- Drives a 135 g toy boat through fresh water, on a shaft that slopes 60° down; the boat should pass 0.1 m/s.
- Shaft: 1.5 mm steel, knurled for its last 4 mm. A child pushes the propeller on by hand, and the shaft's end must be covered.
- The motor gives 0.4 mN m steadily and 0.8 mN m at peak, and turns at up to 1,820 rpm in air.
- Room: a 60 mm circle about the shaft.
- Right-handed.
- Children's fingers will touch the blades. A push of 4 N is the aim.
- Volume: 30,000 a year.

Torque sets the size. With a torque coefficient of 0.02, a 47 mm propeller takes 0.4 mN m at about 550 rpm; with a thrust coefficient of 0.2 it pushes with 0.08 N, half of it forward. Filling the 60 mm circle would drop it to 300 rpm and 0.07 N.

It is polypropylene, moulded along the shaft, with a parting that follows the two blades. Near the hub the blade angle is held to 32°, flatter than true pitch.

The blades thicken from 0.7 mm at the tip edges to 2.3 mm at the root. Even so, 4 N at the tip gives about 41 MPa at 5 mm radius, past yield, so I expect them to bear about 2 N. Thicker blades would cost thrust.

The hub is 3.8 mm across with a blind bore 4.4 mm deep and a rounded nose. The bore guides with 0.1 mm of play, and three lands 2 mm long grip the shaft.

CAD program (build123d, mm):

```python
"""Propeller."""

from math import atan2, pi, radians, tan
from build123d import *

LEAD_IN = 0.3
HUB_LAND_L = 2
LAND_W = 0.2
SHAFT_TIGHT = 0.04
SHAFT_PLAY = 0.1
SHAFT_D = 1.5
PROPELLER_PITCH = 24
HUB_D, HUB_L, HUB_NOSE_R = 3.8, 5.6, 1.2
HUB_GRIP = 4.4
BLADE = [  # radius, width seen along the shaft, thickness of the edges
    (1, 2.6, 2.3), (5, 4.3, 1.5), (10, 6.5, 1), (15, 8, 0.75), (19, 7.8, 0.7), (21.5, 6.9, 0.7), (23, 5.6, 0.7), (23.6, 4, 0.7)]
BLADE_CROWN, BLADE_ROOT_ANGLE = 0.35, 32


def turned(points):
    """A solid of revolution about z, from (radius, z) corners."""
    with BuildPart() as solid:
        with BuildSketch(Plane.XZ):
            with BuildLine():
                Polyline(*points, close=True)
            make_face()
        revolve(axis=Axis.Z)
    return solid.part


def shaft_socket(depth, land_l):
    """A bore for the long shaft, rising from its floor at z = 0. It guides with play, and only three short lands grip, so that a thumb pushes the shaft home."""
    guide = (SHAFT_D + SHAFT_PLAY) / 2
    with BuildPart() as socket:
        add(turned([(0, 0), (guide, 0), (guide, depth - LEAD_IN), (guide + LEAD_IN, depth), (0, depth)]))
        with BuildSketch():
            with PolarLocations(guide, 3, 60):
                Rectangle(LAND_W, LAND_W)
            Circle((SHAFT_D - SHAFT_TIGHT) / 2, mode=Mode.SUBTRACT)
        extrude(amount=land_l, mode=Mode.SUBTRACT)
    return socket.part


def blade_slope(radius):
    """Rise of a right-handed blade across its width."""
    return tan(min(atan2(PROPELLER_PITCH, 2 * pi * radius), radians(BLADE_ROOT_ANGLE)))


socket = shaft_socket(HUB_GRIP, HUB_LAND_L)
with BuildPart() as blade:
    for radius, width, edge in BLADE:
        half, rise = width / 2, width / 2 * blade_slope(radius)
        with BuildSketch(Plane.YZ.offset(radius)):
            with BuildLine():
                Polyline((-half, -rise - edge / 2), (-half, -rise + edge / 2), (half, rise + edge / 2), (half, rise - edge / 2))
                ThreePointArc((half, rise - edge / 2), (0, -edge / 2 - BLADE_CROWN), (-half, -rise - edge / 2))
            make_face()
    loft()
with BuildPart() as propeller:
    end = HUB_D / 2 - 0.1
    add(turned([(0, -HUB_L / 2), (end, -HUB_L / 2), (HUB_D / 2, -HUB_L / 5), (HUB_D / 2, HUB_L / 5), (end, HUB_L / 2), (0, HUB_L / 2)]))
    ends = propeller.edges().filter_by(GeomType.CIRCLE).group_by(Axis.Z)
    fillet(ends[-1], HUB_NOSE_R)
    with PolarLocations(0, 2):
        add(blade.part)
    with Locations(Location((0, 0, HUB_GRIP - HUB_L / 2), (180, 0, 0))):
        add(socket, mode=Mode.SUBTRACT)

result = propeller.part
```
